The magnet of a 100 W sound driver gets hot inside a plastic case. Bring about 10 W of that heat to the finned metal lid, with no more than 25 K between magnet and lid.

Datum is the driver's axis. The magnet's flat back is 46 mm across, and the lid's inner face is parallel to it, 46 mm away. The lid is 2.5 mm thick and has a clearance hole for an M3 x 8 screw at y = -14. An amplifier is fixed to the lid too, and its near edge runs along y = -3. A soft thermal pad, 2 mm thick and 6 W/m K, lies on the magnet and should be squeezed by 0.5 mm when the lid goes on.

It all hangs under a drone, so grams count. One per aircraft, 100 a year.

A solid round bar between lid and pad is the shortest way for the heat. Its length follows from the gap: 46 less the squeezed pad of 1.5 mm makes 44.5 mm.

The diameter is the real choice. Round y = -14 the amplifier's edge is 11 mm away and the rim of the magnet's flat 9 mm. At 18 mm the post just stays on the flat and clears the amplifier by 2 mm.

In 6061 the post has about 1.05 K/W and the pad 0.98, so 10 W costs some 20 K in these two. The joint at the lid comes on top. Dry, at 1 to 2 K cm²/W over 2.45 cm², it could take another 4 to 8 K and use up the 25 K. So the post's end gets a thin coat of thermal grease before it is screwed on: 0.05 mm at 1 W/m K has 0.2 K/W, which makes some 22 K in all. Copper would halve the post's share but weigh about 100 g instead of 31.

The piece is turned from bar and left bare. The end at the lid is faced flat and tapped M3, 8 mm deep, and the screw uses 5.5 mm of that. It pulls the post tight against the lid.

CAD program (FreeCAD, mm):

```python
"""Heat post. Leads the heat of the driver's magnet to the lid.

The origin is the middle of the end at the lid, at y = -14 from the driver's axis; the post runs along -z to the pad.
"""

import FreeCAD as App
import Part
from FreeCAD import Vector

PITCH = {2: 0.4, 2.5: 0.45, 3: 0.5, 4: 0.7, 5: 0.8}
FLARE_L = 88
DRIVER = (50, 26)
CASE_END = 160
HEAT_POST = 18
GAP_PAD = 2
GAP_SQUEEZE = 0.5


def rod(d, at, way, length):
    """A cylinder from a point along a direction."""
    return Part.makeCylinder(d / 2, length, at, way)


def tapped(shape, size, at, way, depth):
    """A blind thread, drilled three pitches deeper."""
    shape = shape.cut(rod(size, at, way, depth))
    return shape.cut(rod(size - PITCH[size], at, way, depth + 3 * PITCH[size]))


HEAT_POST_L = CASE_END - FLARE_L - DRIVER[1] - GAP_PAD + GAP_SQUEEZE

post = rod(HEAT_POST, Vector(0, 0, 0), Vector(0, 0, -1), HEAT_POST_L)
post = tapped(post, 3, Vector(0, 0, 0), Vector(0, 0, -1), 8)

result = post
Part.show(result)
```
